- Takes the key's turn, coils a toy's mainspring, and passes its torque to the first gear wheel.
- Positions along its axis, from the motor's middle; the key comes from the minus side.
- Steel plates 0.5 mm thick, inner faces at ±4.6; holes 2.6 mm on the key's side, 1.7 mm on the far side.
- Ratchet disc: 0.15 mm thick, 2.6 mm square hole, at −4.1; it must turn with the arbor.
- Wheel: bore 3.1 mm, from −3.9 to −3.3, free to turn.
- Spring: strip 6 × 0.15 mm, from −1.6 to 4.4. Its inner coil has a 1.475 mm radius and a 0.4 mm tang that points inward. It is met blind in assembly, and winding backward must not break it.
- Key: socket 2.1 mm square, 5.5 mm deep. The body's skin is at −13.3, and nothing may stand out of it.
- Loads: 28 N mm in use, 450 N mm forced, 30 N along the axis.
- 100,000 a year.

Steps of different diameter along one axis suit cold heading, and brass runs well in steel plates. A 2 mm square, pointed for the key, starts at −11.5, which is 1.8 mm inside the skin. Forced winding puts at least 270 MPa of shear in it, so it may take a set; that needs a test.

The ratchet disc sits on a 2.5 mm square, and the metal ahead of it is staked over to 3.3 mm. The wheel runs on a 3 mm round. A 3.8 mm collar keeps the wheel and the spring apart.

The spring's core is 3 mm, slightly over the coil, so the first turn grips. The same stroke that stakes the disc coins a flute 0.4 mm deep. Its steep face drives the tang. Turned backward, the flat floor lifts the tang out, and the next forward turn catches it again. A 0.8 mm cone at the core's end leads the tang in at any angle. Beyond it a 1.6 mm pivot runs in the far plate, and its shoulder takes the 30 N.

The model, in FreeCAD:

```python
"""Winding arbor."""

import math
import FreeCAD as App
import Part
from FreeCAD import Vector

PLATE_IN = 4.6
PLAY, END_PLAY = 0.1, 0.2  # of pivots in their holes; at each shoulder of a shaft
MAIN_T = 0.6
SPRING_T = 0.15
SPRING_X = -1.6
SPRING_CORE_R = 1.55
TANG_BEND = 0.3
CORE_X = SPRING_X - PLAY  # the collar's face toward the spring
SPRING_TURN = 90  # of the spring as it lies in the motor; the flute is turned with it, to meet the tang
KEY_SQUARE, KEY_SQUARE_FROM, KEY_SQUARE_TO, KEY_POINT = 2, -11.5, -5.6, 0.6
JOURNAL_D, ARBOR_D, ARBOR_PIVOT_D, ARBOR_COLLAR_D = 2.5, 3, 1.6, 3.8
RATCHET_SQUARE, STAKE_D, STAKE = 2.5, 3.3, 0.3
FLUTE_FLOOR, FLUTE_NOSE, CORE_CONE = 1.1, 0.25, 0.8
RATCHET_T = 0.15
PIVOT_X = 7
LEAD_IN = 0.3
SHOULDER_X = PLATE_IN - END_PLAY
RATCHET_X = -SHOULDER_X + STAKE
MAIN_X = RATCHET_X + RATCHET_T + PLAY / 2


def turned(profile):
    """A round piece from its half section, corners (r, z)."""
    points = [Vector(r, 0, z) for r, z in profile]
    face = Part.Face(Part.makePolygon(points + points[:1]))
    return face.revolve(Vector(0, 0, 0), Vector(0, 0, 1), 360)


TANG_AT = math.degrees(math.asin(TANG_BEND / (SPRING_CORE_R - TANG_BEND)))


def flats(across, d, z0, z1):
    """What is taken from a round of diameter d to leave a square."""
    outer, height = d + 1, z1 - z0
    block = Part.makeBox(outer, outer, height, Vector(-outer / 2, -outer / 2, z0))
    square = Part.makeBox(across, across, height, Vector(-across / 2, -across / 2, z0))
    return block.cut(square)


COLLAR_X, SEAT_X = MAIN_X + MAIN_T + PLAY / 2, RATCHET_X + RATCHET_T
STAKE_BLANK = 1.1  # length of the square that is staked over the ratchet disc


def arbor_profile(staked=True):
    journal, r, collar, pivot = JOURNAL_D / 2, ARBOR_D / 2, ARBOR_COLLAR_D / 2, ARBOR_PIVOT_D / 2
    head = [(journal, -SHOULDER_X), (STAKE_D / 2, -SHOULDER_X), (STAKE_D / 2, RATCHET_X), (r, RATCHET_X)] if staked else [(journal, RATCHET_X - STAKE_BLANK), (r, RATCHET_X - STAKE_BLANK)]
    return [(0, KEY_SQUARE_FROM), (journal - KEY_POINT, KEY_SQUARE_FROM), (journal, KEY_SQUARE_FROM + KEY_POINT), *head, (r, COLLAR_X), (collar, COLLAR_X), (collar, CORE_X),
            (r, CORE_X), (r, SHOULDER_X - CORE_CONE), (FLUTE_FLOOR, SHOULDER_X), (pivot, SHOULDER_X), (pivot, PIVOT_X - LEAD_IN), (pivot - LEAD_IN, PIVOT_X), (0, PIVOT_X)]


def fluted_core():
    """Section of the arbor inside the spring."""
    r, side = ARBOR_D / 2, -SPRING_T / 2
    # The nose is round, tangent to the side of the flute and to the arbor
    nose_y = side - FLUTE_NOSE
    nose = Vector(math.sqrt((r - FLUTE_NOSE) ** 2 - nose_y ** 2), nose_y, 0)
    nose_end = math.atan2(nose.y, nose.x)
    nose_mid = (math.pi / 2 + nose_end) / 2

    floor_top = Vector(FLUTE_FLOOR, math.sqrt(r ** 2 - FLUTE_FLOOR ** 2), 0)
    corner = Vector(FLUTE_FLOOR, side, 0)
    on_side = Vector(nose.x, side, 0)
    on_nose = nose + Vector(math.cos(nose_mid), math.sin(nose_mid), 0) * FLUTE_NOSE
    on_round = Vector(math.cos(nose_end), math.sin(nose_end), 0) * r
    wire = Part.Wire([
        Part.LineSegment(floor_top, corner).toShape(),
        Part.LineSegment(corner, on_side).toShape(),
        Part.Arc(on_side, on_nose, on_round).toShape(),
        Part.Arc(on_round, Vector(-r, 0, 0), floor_top).toShape(),
    ])
    return Part.Face(wire).rotated(Vector(0, 0, 0), Vector(0, 0, 1), SPRING_TURN + TANG_AT)


staked = True

part = turned(arbor_profile(staked))
# Squares for the key and the ratchet disc
part = part.cut(flats(KEY_SQUARE, JOURNAL_D, KEY_SQUARE_FROM, KEY_SQUARE_TO))
part = part.cut(flats(RATCHET_SQUARE, ARBOR_D, RATCHET_X - (0 if staked else STAKE_BLANK), SEAT_X))
part = part.removeSplitter()
# The flute is coined in the stroke that stakes the ratchet disc
if staked:
    length = SHOULDER_X - CORE_X
    core = fluted_core().translated(Vector(0, 0, CORE_X)).extrude(Vector(0, 0, length))
    around = Part.makeCylinder(ARBOR_D, length, Vector(0, 0, CORE_X)).cut(core)
    part = part.cut(around).removeSplitter()

result = part
Part.show(result)
```
